- Supports one end of a drum motor, which drives a roller conveyor, and keeps its shaft from turning.
- Datum: top of the steel deck on which this part stands welded, directly below the shaft.
- Shaft: centre at 47.3 mm, 20 mm round, with upright flats 14 mm apart over its last 9 mm. A 34 mm washer and an M8 bolt close its end.
- The drum is lowered in from above, with both ends at once.
- Moulds pass over at 85 mm.
- Loads per end: 1.8 kN down, 38 N m of torque at the motor's peak, since one end may have to take it all.
- 24 a year.

A fork open at the top does both jobs: the shaft drops in, and its flats can't turn. The slot is 14.2 mm wide, which leaves 0.2 mm of play, and its floor lies at 37.3 mm, where the round of the shaft comes to rest.

With that play, one end can meet its prongs before the other and take the whole torque. This presses the flats' edges against the prongs, 14.3 mm apart: 38 N m makes 2.7 kN. Each prong is 22.9 mm wide, so at 17 mm above the slot's floor this bends it to 55 MPa, against a yield point of 235 MPa.

The plate is 9.53 mm S235, laser-cut. That is half a millimetre more than the length of the flats, so the end washer clamps the plate and not the shaft. The lug is 60 mm wide and 68 mm high, 17 mm below the moulds, with its top corners cut off.

The part in build123d (millimetres):

```python
"""Motor lug, drawn lying flat: y runs up from the deck's top, z through the plate."""

from functools import cache
from build123d import *

T6 = 6.35
T10 = 9.53
T13 = 12.7
CHANNEL = (127, 63.5, T6)
STUB_Z = 55
STUB_L = 285
BEAM_Z = STUB_Z + STUB_L
DECK_Z = BEAM_Z + CHANNEL[0]
DECK_TOP = DECK_Z + T13
ROLLER_Z = 527
LUG = (60, 68)
AXLE_D = 20
AXLE_FLATS = 14


def lug_outline():
    (w, h), corner = LUG, 10
    side = [(w / 2, 0), (w / 2, h - corner), (w / 2 - corner, h)]
    Polygon(*side, *[(-x, y) for x, y in side[::-1]], align=None)


@cache
def make_motor_lug():  # its fork holds the drum motor's shaft by the flats
    with BuildPart() as p:
        with BuildSketch():
            lug_outline()
            with Locations((0, ROLLER_Z - DECK_TOP - AXLE_D / 2)):
                RectangleRounded(AXLE_FLATS + 0.2, LUG[1], 2, align=(Align.CENTER, Align.MIN), mode=Mode.SUBTRACT)
        extrude(amount=T10)
    return p.part


result = make_motor_lug()
```
